Beside the hull wall of a small cargo vehicle stands a steel column, 80 mm out from the wall and 60 along it, with a lashing eye on top rated at 2.3 kN, its ring centred 34 mm above the column's top. Design the member that runs level from the column along the wall, takes the eye's lengthwise pull into that wall, and carries a 2 mm guard plate on its outer face, 80 mm from the wall, from 222 to 384 mm beyond the column. Its top should be flush with the column's, at 755 mm above ground; wall bolts begin at 771 and the tyre reaches up to 630. It is exposed to mud and stones, and 200 a year are needed.

I need a straight member with a flat face to the wall, another to the guard, and a square end against the column. Rectangular steel tube has all three as bought, so a saw cut is the only shaping.

The 80 mm side spans from the wall to the guard plate. The 60 mm side stands upright, which puts the underside at 695 mm, 65 above the tyre, and the top clear of the wall bolts. The length is 384 mm, to the guard's far end.

A wall of 1.5 mm is enough. The section has about 410 mm2, so 2.3 kN along it gives under 6 MPa. The eye pulls 64 mm above the tube's middle, and these 147 N m on a section modulus of about 8200 mm3 add 18 MPa. The sum, 24 MPa, is a tenth of the steel's yield strength of 235 MPa, and long welds on the hull wall share the pull. S235 welds readily to hull and column, and the piece weighs about 1.2 kg. There are no holes in it.

The end away from the column lies above the tyre. Left open, it would collect mud, which rusts the thin wall from inside. I close it with a bought push-in plastic plug for 80 x 60 tube with a 1.5 mm wall. The plug is set after welding and painting, so that no heat harms it and the cut edge is painted beneath it. It is bedded in sealant, since its ribs alone would let water seep in.

The model, in OpenSCAD:

```openscad
/*
Side rail.

It lies along z, from the guard's far end at z = 0 to the column at z = 384.
x runs between wall and guard, and y is up; both start from the tube's middle.
A bought plug, not drawn here, closes the end at z = 0 after painting.
*/

$fn = 96;

BREAK = 13;
RAIL_W = 80;
RAIL_H = 60;
TUBE_WALL = 1.5;
RAIL_X = -457;
COLUMN_X = -BREAK - RAIL_H / 2;
RAIL_L = COLUMN_X - RAIL_H / 2 - RAIL_X;

module rounded_rectangle(w, h, r) {
    offset(r = r)
        square([w - 2 * r, h - 2 * r], center = true);
}

module tube(w, h, wall, length) {
    linear_extrude(height = length)
        difference() {
            rounded_rectangle(w, h, 2 * wall);
            rounded_rectangle(w - 2 * wall, h - 2 * wall, wall);
        }
}

tube(RAIL_W, RAIL_H, TUBE_WALL, RAIL_L);
```
